Three rectifier modules each deliver 160 A on average, in turns of 480 A, and this conductor gathers the 480 A and takes it up to a choke. From the middle module's plus terminal (x right, z up, y forward), the M8 terminals lie at x -126, 0 and 126 in one plane. The choke's lead, 40 mm wide, is bolted on with M10 at x -165, z 153, its contact face at y 55. On the way is an opening of 56 x 21 mm in earthed steel, centred at x -165, y 52.5, z 92. The minus conductor's lower edge is at z 25 and its left end at x -138; the mains bars end at z -28. Bare parts at up to 679 V need 5.5 mm of air, copper may carry 3.5 A/mm², and a charging wire with an M4 ring lug joins near the middle. 2,000 a year.

The conductor is one L-shaped blank of copper, 5 mm thick, laser-cut, bent and tinned. A single piece saves a bolted joint at 480 A.

The arm across the modules is 34 mm wide. Its upper edge is then 8 mm below the minus conductor; a 40 mm bar would leave 5 mm, too little. Its section of 170 mm² carries 480 A at 2.8 A/mm². At the last 9 mm terminal hole 125 mm² are left for the other two modules' current. That is 480 A for two thirds of the time, which heats like a steady 392 A, or 3.1 A/mm².

The riser is 40 mm wide, like the lead it meets. It passes the minus conductor's end at 7 mm, steps 50 mm forward at z 76 and goes up through the middle of the steel opening, with 8 mm of air all round.

At the top a 14 mm hole takes a press-in M10 nut, so the choke is bolted from the front alone. An M4 thread at x 26 takes the charging wire.

The part in CadQuery (millimetres):

```python
"""Plus collector. The middle module's plus terminal is at (0, RECTIFIER_Y, RECTIFIER_Z), and forward is -y."""

import cadquery as cq

BAR_W, BAR_T = 40, 5  # copper bars
CLEAR = {3: 3.4, 4: 4.5, 5: 5.5, 6: 6.6, 8: 9, 10: 11, 12: 13.5}
CLINCH = {3: (4.2, 0.9, 6.3, 1.5), 4: (5.4, 0.9, 7.9, 2), 5: (6.4, 0.9, 8.7, 2), 6: (8.7, 0.9, 11, 4), 8: (10.5, 1.4, 12.7, 5.5), 10: (14, 2.2, 17.5, 7), 12: (17, 3.05, 20.5, 8.5)}  # shank and its length, body and its height
CLINCH_HOLE = {d: sizes[0] for d, sizes in CLINCH.items()}
DECK_Y = -130
SINK_STOP_T = 2
SINK_T = 20
SINK_Y = DECK_Y - SINK_STOP_T - SINK_T
PHASE_X = (-126, 0, 126)
RECTIFIER_H = 52
RECTIFIER_Z = 832
RECTIFIER_Y = SINK_Y - RECTIFIER_H
RISER_Y, RISER_TOP, RISER_BOLT_Z = -254, 1000, 985
COLLECTOR_X = 165
COLLECTOR_W = 34
COLLECTOR_STEP_Z = 908
PRECHARGE_TAP = (26, RECTIFIER_Z)

z = RECTIFIER_Z
tip, inner, outer = 12 - PHASE_X[0], BAR_W / 2 - COLLECTOR_X, -BAR_W / 2 - COLLECTOR_X
low, high, step = z - COLLECTOR_W / 2, z + COLLECTOR_W / 2, COLLECTOR_STEP_Z

plate = (
    cq.Workplane("XZ", origin=(0, RECTIFIER_Y, 0))
    .polyline([(tip, low), (tip, high), (inner, high), (inner, step - 10), (outer, step - 10), (outer, low)])
    .close()
    .extrude(BAR_T)
    .edges("|Y")
    .fillet(3)
)

# The bent bar, with an inner radius of BAR_T at each bend
riser = (
    cq.Workplane("YZ", origin=(outer, 0, 0))
    .moveTo(RECTIFIER_Y, z)
    .lineTo(RECTIFIER_Y, step - 2 * BAR_T)
    .tangentArcPoint((RECTIFIER_Y - 2 * BAR_T, step), relative=False)
    .lineTo(RISER_Y + BAR_T, step)
    .tangentArcPoint((RISER_Y, step + BAR_T), relative=False)
    .lineTo(RISER_Y, RISER_TOP)
    .lineTo(RISER_Y - BAR_T, RISER_TOP)
    .lineTo(RISER_Y - BAR_T, step + BAR_T)
    .tangentArcPoint((RISER_Y + BAR_T, step - BAR_T), relative=False)
    .lineTo(RECTIFIER_Y - 2 * BAR_T, step - BAR_T)
    .tangentArcPoint((RECTIFIER_Y - BAR_T, step - 2 * BAR_T), relative=False)
    .lineTo(RECTIFIER_Y - BAR_T, z)
    .close()
    .extrude(BAR_W)
)

holes = (
    cq.Workplane("XZ", origin=(0, RECTIFIER_Y, 0))
    .pushPoints([(x, z) for x in PHASE_X])
    .circle(CLEAR[8] / 2)
    .extrude(BAR_T)
    .pushPoints([PRECHARGE_TAP])
    .circle(4 / 2)
    .extrude(BAR_T)
)
riser_hole = (
    cq.Workplane("XZ", origin=(0, RISER_Y, 0))
    .center(-COLLECTOR_X, RISER_BOLT_Z)
    .circle(CLINCH_HOLE[10] / 2)
    .extrude(BAR_T)
)

result = plate.union(riser).cut(holes).cut(riser_hole)
```
